This part joins a quadcopter's motor to its arm and houses the drive board. Datum: rotor axis and arm axis cross at the origin, z up, arm toward -x.

- Arm: 28 mm tube ending at x = -66, with a 3 mm hole through its +y wall only, 12 mm from its end, for a pin that sets the rotor upright. The joint must come apart.
- Motor base: seats at z = 10, with a 97.9 mm spigot 2 mm deep and four M4 threads on a 90 mm circle at 45°. Screws come from below.
- Drive board: 80 mm round, underside at z = -6.5, M3 holes at (0, ±35) and (-35, 0). Its heat leaves downward through a soft pad, 14 x 46 mm.
- Three leads arrive through the tube in a 13 mm grommet.
- A lamp lens, 8.9 mm across, faces outward at z = -3.5.
- Loads: 137 N up, 4.5 N m about the rotor axis.
- Outdoors, in rain. 240 a year.

It has to be stiff, shed heat and hold a tube square to a motor, so I mill it from 6061 in one piece.

The case is 102 mm across and 20 mm high, with a 2 mm wall and a 1.5 mm floor. The floor lies 2 mm below the board, so a 2.25 mm pad is lightly squeezed: 0.002 / (5 × 0.000644) = 0.6 K/W at 5 W/mK. Four bosses run into the wall and carry the motor screws; three low ones carry the board.

The tube enters a 28.05 mm socket, 39 mm deep. A 1.5 mm saw slit and two M4 screws in ears below close it, so the arm can be parted again, and a 3 mm hole takes the pin. At the socket's end the thrust gives 137 × 66 mm = 9 N m, only 8 MPa in the 31.5 mm neck. Blends of 60 mm radius lead the neck into the case. The weep hole is 6 mm, because one of 2 mm is too small to let water out: surface tension in it holds 4 × 0.072 / 0.002 = 144 Pa, nearly 15 mm of water, and the board stands only 2 mm above the floor. At 6 mm it holds 48 Pa, less 20 Pa for the weight of the hanging drop, or 2.9 mm of water, of which 1.5 mm is in the hole itself, so the pool stays below the board.

The part in build123d (millimetres):

```python
"""Motor pod."""

from math import cos, hypot, radians, sin, sqrt, tan
from build123d import *

UP, DOWN, FORE, AFT, LEFT, RIGHT = (0, 0, 1), (0, 0, -1), (1, 0, 0), (-1, 0, 0), (0, 1, 0), (0, -1, 0)
CUT = Mode.SUBTRACT
ON_BASE = (Align.CENTER, Align.CENTER, Align.MIN)
POINT = tan(radians(20))  # slope of a 140 degree drill point
M4_CLEAR = 4.5
LEAD_IN = 0.5
SLIP = 0.05
CROSS_PIN = 3


def polar(r, count, start=0):
    return [(r * cos(radians(start + 360 * k / count)), r * sin(radians(start + 360 * k / count))) for k in range(count)]


ARM_D = 28
CLOCK_FROM_END = 12
POD_D, POD_H, POD_BORE, POD_FLOOR, POD_SEAT = 102, 20, 98, -8.5, 7.9
NECK_D, NECK_END, NECK_BLEND, TUBE_STOP, POD_WAY = 31.5, -105, 60, -66, 13
NECK_OUT = [(NECK_END, NECK_D), (-65, NECK_D), (-54.5, 19.6)]
EAR_XS, EAR_Z, EAR_R, EAR_W = (-99, -83), -21, 5, 12
SLIT_W, SLIT_SAW, SLIT_END = 1.5, 40, (-84, -32)
MOTOR_SCREWS, MOTOR_BOSS_D = polar(45, 4, 45), 14
DRIVE_Z = -6.5
DRIVE_BOSS_D = 7
DRIVE_SCREWS = [(0, 35), (0, -35), (-35, 0)]
WEEP, WEEP_D = (-42, 12), 6  # in a smaller hole, surface tension holds water up to the board
LENS_Z, LENS_HOLE = -3.5, 9


def aim(at, way):
    return Location(Plane(origin=at, z_dir=way))


def boss(at, way, d, length, mode=Mode.ADD):
    with Locations(aim(at, way)):
        Cylinder(d / 2, length, align=ON_BASE, mode=mode)


def hole(at, way, d, depth, point=False):
    boss(at, way, d, depth, CUT)
    if point:
        with Locations(aim(at, way) * Pos(0, 0, depth)):
            Cone(d / 2, 0, d / 2 * POINT, align=ON_BASE, mode=CUT)


def mouth(at, way, d):
    """The lead-in of a bore."""
    with Locations(aim(at, way)):
        Cone(d / 2 + LEAD_IN, d / 2 - LEAD_IN, 2 * LEAD_IN, align=ON_BASE, mode=CUT)


def turned(outside, inside=None, axis=Axis.Z, mode=Mode.ADD):
    inside = inside or [(outside[0][0], 0), (outside[-1][0], 0)]
    with BuildSketch(Plane.XZ if axis == Axis.Z else Plane.YX) as half:
        Polygon(*[(d / 2, s) for s, d in outside + inside[::-1]], align=None)
    revolve(half.sketch, axis, mode=mode)


def holes(places, d):
    with Locations(places):
        Circle(d / 2, mode=CUT)


def pod_outline():
    """The pod from above: its round case runs into the neck on two blends."""
    half = sqrt(NECK_D**2 - POD_H**2) / 2 - 0.2
    x = -sqrt((POD_D / 2 + NECK_BLEND) ** 2 - (half + NECK_BLEND) ** 2)
    with BuildSketch() as s:
        Polygon((0, 0), (x, half + NECK_BLEND), (x, -half - NECK_BLEND), align=None)
        holes([(x, half + NECK_BLEND), (x, -half - NECK_BLEND)], 2 * NECK_BLEND)
        Circle(POD_D / 2)
    return s.sketch


def pod_room():
    with BuildSketch(Plane.XY.offset(POD_FLOOR)) as s:
        Circle(POD_BORE / 2)
        holes(polar(POD_BORE / 2 - 1.2, 4, 45), MOTOR_BOSS_D)
        fillet([v for v in s.vertices() if hypot(v.X, v.Y) > POD_BORE / 2 - 0.1 and abs(v.Y) > 1], 3.5)
    return s.sketch


with BuildPart() as p:
    extrude(pod_outline(), POD_H / 2, both=True)
    turned(NECK_OUT, axis=Axis.X)
    with BuildSketch(Plane.XZ):  # two pinch ears
        with Locations((sum(EAR_XS) / 2, EAR_Z)):
            Rectangle(EAR_XS[1] - EAR_XS[0] + 2 * EAR_R, 10, align=(Align.CENTER, Align.MIN))
            Circle((EAR_XS[1] - EAR_XS[0]) / 2 - EAR_R, mode=CUT)
        with Locations([(x, EAR_Z) for x in EAR_XS]):
            Circle(EAR_R)
    extrude(amount=EAR_W / 2, both=True)
    extrude(pod_room(), POD_H, mode=CUT)
    hole((0, 0, POD_SEAT), UP, POD_BORE, 5)
    for x, y in MOTOR_SCREWS:
        hole((x, y, POD_H / 2), DOWN, M4_CLEAR, POD_H)
    for x, y in DRIVE_SCREWS:
        boss((x, y, DRIVE_Z), DOWN, DRIVE_BOSS_D, DRIVE_Z - POD_FLOOR)
        hole((x, y, DRIVE_Z), DOWN, 3, 5)
    hole((NECK_END, 0, 0), FORE, ARM_D + SLIP, TUBE_STOP - NECK_END)
    mouth((NECK_END, 0, 0), FORE, ARM_D + SLIP)
    hole((TUBE_STOP - CLOCK_FROM_END, 0, 0), LEFT, CROSS_PIN, NECK_D)
    hole((*WEEP, POD_FLOOR), DOWN, WEEP_D, POD_H)
    hole((TUBE_STOP, 0, 0), FORE, POD_WAY, 20)
    hole((POD_D / 2, 0, LENS_Z), AFT, LENS_HOLE, 4)
    with BuildSketch(Plane.XZ):
        with Locations((SLIT_END[0] - 20, SLIT_END[1])):
            SlotCenterToCenter(40, SLIT_SAW)
    extrude(amount=SLIT_W / 2, both=True, mode=CUT)
    for x in EAR_XS:
        hole((x, 0, EAR_Z), LEFT, M4_CLEAR, EAR_W)
        hole((x, 0, EAR_Z), RIGHT, 4, EAR_W)

result = p.part
```
